- One of a pair of side plates that pull a hinged gate shut round a drone's folding arm.
- Datum: the arm's centre, seen along the arm.
- 6 mm pins at (−16, 56), on a fixed lug, and (61, 12), on a cam lever. The pins are held by the plates and turn in the lug and lever.
- Lug and lever are 14 mm thick, with one plate on each side.
- The shut gate has an outside radius of 50 mm and is wider than the pair of plates, which must reach over it.
- Thrown open, the pair swings 116° about the first pin and must then stop against the fixed half, which has the gate's width and outside radius.
- Pull: 2.5 kN on the pair at full thrust, estimated.
- Wet, dusty, with chemicals.
- 2400 a year.

A straight plate between the pins would pass 41 mm from the arm's centre, through the gate. The plate is therefore an arc, 13 mm wide, whose inner edge clears the 50 mm radius by 1 mm at its middle and by 0.6 mm at the closest, nearer the first pin.

The curve costs strength. The middle lies 17 mm off the line of pull, so 1.25 kN bends it with 21 N m. In a section of 13 × 5 mm that is about 150 MPa, plus 19 MPa of tension. Stainless 304 yields at roughly 210 MPa, so 5 mm is enough without much to spare.

The flat shape is laser-cut. The eyes are then reamed to 5.97 mm, which holds the pins by press fit.

A tail, 7 mm wide, runs on past the first pin and is the stop when the link is thrown back. Tumbling takes off the sharp edges, and the plate is blackened.

The model, in FreeCAD:

```python
"""Link."""

import FreeCAD as App
import Part
from FreeCAD import Vector
from math import cos, radians, sin

HOOP_D = 100
LOCK_PIN = 6
LINK_PIN = Vector(-16, 56, 0)
LEVER_PIN = Vector(61, 12, 0)
LINK_T = 5
LINK_W = 13


def polar(r, angle, centre=Vector(0, 0, 0)):
    return centre + Vector(r * cos(radians(angle)), r * sin(radians(angle)), 0)


def curved_slot(start, mid, end, width):
    """Face of a slot along a clockwise arc, with round ends."""
    circle = Part.Arc(start, mid, end).toShape().Curve
    centre, radius = circle.Center, circle.Radius
    r = width / 2

    def at_radius(point, new_radius):
        return centre + (point - centre) * (new_radius / radius)

    outer = [at_radius(p, radius + r) for p in (start, mid, end)]
    inner = [at_radius(p, radius - r) for p in (end, mid, start)]
    u = (start - centre) * (r / radius)
    v = (end - centre) * (r / radius)
    start_tip = start + Vector(-u.y, u.x, 0)
    end_tip = end + Vector(v.y, -v.x, 0)
    return Part.Face(Part.Wire([
        Part.Arc(*outer).toShape(),
        Part.Arc(outer[2], end_tip, inner[0]).toShape(),
        Part.Arc(*inner).toShape(),
        Part.Arc(inner[2], start_tip, outer[0]).toShape(),
    ]))


def round_tail(start, length, angle, width):
    """Face of a straight tail with a round tip; its square root lies inside the link."""
    end = polar(length, angle, start)
    side = polar(width / 2, angle + 90)
    tip = polar(length + width / 2, angle, start)
    return Part.Face(Part.Wire([
        Part.LineSegment(start - side, end - side).toShape(),
        Part.Arc(end - side, tip, end + side).toShape(),
        Part.LineSegment(end + side, start + side).toShape(),
        Part.LineSegment(start + side, start - side).toShape(),
    ]))


def link_holes():
    return [
        Part.makeCylinder((LOCK_PIN - 0.03) / 2, LINK_T + 2, pin + Vector(0, 0, -1))
        for pin in (LINK_PIN, LEVER_PIN)
    ]


def make_link():
    """One of two curved plates that reach over the gate. Its tail stops it when thrown back."""
    middle = polar(HOOP_D / 2 + LINK_W / 2 + 1, 58)
    link = curved_slot(LINK_PIN, middle, LEVER_PIN, LINK_W).extrude(Vector(0, 0, LINK_T))
    tail = round_tail(LINK_PIN, 10, 112, 7).extrude(Vector(0, 0, LINK_T))
    link = link.fuse(tail).removeSplitter()
    return link.cut(link_holes())


result = make_link()
Part.show(result)
```
